- Purpose: the ankle pivot of a small walking toy, one in each foot.
- Datum: the middle of the foot's lug, on the pivot axis.
- The lug is plastic, about 3.6 mm thick there, with a 1.98 mm hole. The pivot must stay fixed in it.
- A tongue of the leg turns on each side of the lug, from 2 to 4.8 mm off the middle, in 2.12 mm bores. It rocks by 8° each way, once a second.
- Nothing may stand out past the tongues.
- It is pushed in from one side, before the leg is closed round it.
- Load: up to 14 N across the axis, shared by both tongues.
- Dry rooms, light grease. 120,000 a year.

Fixed in the middle and running at both ends: a plain length of steel wire does that, with a knurl where the lug grips. It is cut from 2 mm wire, pointed and zinc plated, with no turning.

The pin is 9 mm long. The outer faces of the tongues lie 4.8 mm off the middle, so each end of a 10 mm pin would stand out by 0.2 mm. The leg can also slide 0.2 mm to either side on the lug, and then one end would stand out by 0.4 mm, and that of a 9.5 mm pin still by over 0.1 mm. At 9 mm the ends lie 4.5 mm off the middle, and stay inside even when a tongue's outer face has moved in to 4.6 mm. Both ends have a 0.25 mm chamfer, which starts the pin in the tight hole and later leads the tongues on.

The knurl covers 3.2 mm in the middle. That is less than the lug's thickness, so it never reaches a running bore. The ends stay smooth, with 0.12 mm of play.

Each tongue takes 7 N, about 1.3 mm from the lug's face with the 9 mm pin. That is 9 N mm, or 12 MPa in a 2 mm pin, so the wire could be thinner for strength. At 2 mm and 9 mm long, with the chamfer left out, it still presses on the plastic tongue with only 7 / (2 × 2.25) = 1.6 MPa.

The model, in CadQuery:

```python
"""Ankle pin, drawn along Z from one end at the origin; the middle of the lug is at Z = 4.5.

The knurl, from Z = 2.9 to 6.1, stands 0.1 mm proud and is drawn plain.
"""

import cadquery as cq

PIN_D = 2
ANKLE_PIN_L = 9  # ends stay inside the tongues, even when the leg slides on the lug
lead = 0.25

rod = (
    cq.Workplane("XY")
    .circle(PIN_D / 2)
    .extrude(ANKLE_PIN_L)
    .faces("<Z or >Z")
    .edges()
    .chamfer(lead)
)

result = rod
```
